This piece backs the spring that keeps a rubber track tight on an underwater crawler.

Take the axis of the M16 tension rod as datum; it runs level along the track's beam. The beam is of welded mild steel. Its two upright sides have their inner faces 50 mm to the left and right of the axis and reach 90 mm below it. Its roof is 64 mm above.

The spring pushes on the front face through a flat disc 80 mm across; the coil's mean diameter is 64 mm. The rod slides 18 mm through the piece whenever the track swallows a stone. A nut on the rod, 24 mm across flats, rests against the rear face.

The spring pushes with 7.2 kN at rest and 14.8 kN at the end of its stroke. Expect water and grit. We need 80 a year.

The wall is a beam between the two sides, with 14.8 kN in its middle and a hole where the bending is greatest.

I make it a flat plate of S235, laser-cut, welded to the sides along its two upright edges and painted. It is 100 mm wide to fill the beam, and runs from 44 mm below the rod to 50 above, so the whole 80 mm disc has plate behind it. The hole is 17 mm, which lets the M16 rod slide.

Thickness follows from bending. Each half of the coil's ring acts about 20 mm from the middle, so the moment is 7.4 kN × 29.6 mm = 219 Nm. The section beside the hole is 77 mm wide. At 12 mm thick it sees 119 MPa, half the steel's yield. At 8 mm it would see 267 MPa and bend for good.

The model, in CadQuery:

```python
"""Spring wall."""

import cadquery as cq

CLEAR = {3: 3.2, 5: 5.5, 6: 6.6, 8: 9, 10: 11, 12: 13.5, 16: 17, 20: 20.5, 24: 24.5, 30: 30.5}
BEAM_W = 112
BEAM_T = 6
SPRING_D = 80
WALL_T = 12


def beam_wall(t, low):
    half = BEAM_W / 2 - BEAM_T
    return (
        cq.Workplane("XY")
        .polyline([(-half, low), (half, low), (half, 50), (-half, 50)])
        .close()
        .extrude(t)
    )


def make_spring_wall():
    return (
        beam_wall(WALL_T, -SPRING_D / 2 - 4)
        .faces(">Z")
        .workplane(origin=(0, 0, 0))
        .hole(CLEAR[16])
    )


result = make_spring_wall()
```
